A drone that holds its height by air pressure needs its sensor shielded from propeller draught and from light, without sealing it off from the air. The sensor stands 1 mm high on a level circuit board, with wire sockets starting 3.1 mm to either side of its centre and more than 8 mm of free height above the board. One cover is needed per drone, 200,000 a year, fitted by hand before the board goes into the body, and nothing sticky may reach the sensor's port.

Black open-cell foam suits this: steady pressure passes through its pores, while gusts are slowed and light is blocked. Pale foam would let light through to the sensor.

The piece is 5 mm square, which leaves about 0.6 mm to the socket on each side. It is 4 mm thick, so with the 1 mm sensor sunk into its underside there are still 3 mm of foam over the port. It stays well within the free height, so nothing presses it down onto the sensor.

It is cut from strip on a steel-rule die, with 1 mm corner radii. The strip carries two lanes of adhesive with a bare middle, so only two edges stick to the board and the port stays open.

The model, in CadQuery:

```python
"""Barometer foam."""

import cadquery as cq

FOAM_W, FOAM_T, FOAM_CORNER = 5, 4, 1  # open cells: the barometer, 1 high, sinks into it out of draught and light; drawn flat

foam = (
    cq.Workplane("XY")
    .rect(FOAM_W, FOAM_W)
    .extrude(FOAM_T)
    .edges("|Z")
    .fillet(FOAM_CORNER)
)

result = foam
```
